A brake cable with a 3.8 mm jacket leaves a small plastic hood on top of a motor. Your part closes the opening round it and keeps a 25 N tug away from the plug inside.

Measure from the cable's axis, which runs 4.1 mm above the metal surface the hood stands on. The hood's wall is 1.6 mm thick. Its opening is an arch of 2.65 mm radius round the axis, with nearly straight sides down to the metal, open at the foot. The hood is lowered over the cable last. Behind the wall there is 2.8 mm of free depth, 13 mm of width, and 8.2 mm of height from metal to roof. Outside, the cable may be bent by hand right at the exit. The place is dry, indoors, with some oil about. We build 20,000 motors a year, with one such cable each.

A tug has to end on the hood's wall, so the grommet has a flange behind it, 11 mm wide, 7.8 high and 2.2 thick. About 53 mm² of it overlaps the wall, and 25 N presses there with only 0.5 N/mm². With its neck it takes up 2.35 of the 2.8 mm of depth. The 3.8 mm bore is bonded to the jacket, so that the cable cannot slip through.

NBR withstands the oil and yields enough to seal. The neck has the arch's shape but is 5.8 mm wide against 5.3, and reaches 0.25 mm below the metal's surface. Lowering the hood squeezes it on all sides.

Outside, a bead of 7.8 mm covers the round part of the arch's edge. It is 2 mm thick and well rounded, so the cable does not bend over a sharp plastic edge, and it clears the metal by 0.2 mm.

The piece is compression moulded round a pin that forms the bore.

The model, in FreeCAD:

```python
"""Grommet. Its neck fills the hood's arch; its oblong flange bears on the wall from the metal to 0.4 below the roof.

The cable's axis is z, which runs into the hood, with y up from the metal; z = 0 is the wall's outer face.
"""

import FreeCAD as App
import Part
from FreeCAD import Vector

OUTLET_WALL = 1.6
LEAD_D, LEAD_Z = 3.8, 4.1
SQUEEZE = 0.25
GROMMET_D, GROMMET_BEAD = 7.8, 2
GROMMET_NECK, GROMMET_FLANGE_W, GROMMET_FLANGE_H, GROMMET_FLANGE = 5.8, 11, 7.8, 2.2


bore, neck = LEAD_D / 2, OUTLET_WALL + 0.15

bead = Part.makeCylinder(GROMMET_D / 2, GROMMET_BEAD, Vector(0, 0, -GROMMET_BEAD))
rim = [e for e in bead.Edges if abs(e.CenterOfMass.z + GROMMET_BEAD) < 1e-4]
bead = bead.makeFillet(GROMMET_BEAD - 0.4, rim)

r, bottom = GROMMET_NECK / 2, -(LEAD_Z + SQUEEZE)
right, left = Vector(r, 0, 0), Vector(-r, 0, 0)
arch = Part.Wire([
    Part.Arc(right, Vector(0, r, 0), left).toShape(),
    Part.LineSegment(left, Vector(-r, bottom, 0)).toShape(),
    Part.LineSegment(Vector(-r, bottom, 0), Vector(r, bottom, 0)).toShape(),
    Part.LineSegment(Vector(r, bottom, 0), right).toShape(),
])
arch = Part.Face(arch).extrude(Vector(0, 0, neck))

flange = Part.makeBox(GROMMET_FLANGE_W, GROMMET_FLANGE_H, GROMMET_FLANGE,
                      Vector(-GROMMET_FLANGE_W / 2, -LEAD_Z, neck))
corners = [e for e in flange.Edges if abs(e.CenterOfMass.z - neck - GROMMET_FLANGE / 2) < 1e-4]
flange = flange.makeFillet(0.6, corners)

grommet = bead.multiFuse([arch, flange]).removeSplitter()
grommet = grommet.cut(Part.makeCylinder(bore, GROMMET_BEAD + neck + GROMMET_FLANGE + 2,
                                        Vector(0, 0, -GROMMET_BEAD - 1)))

result = grommet
Part.show(result)
```
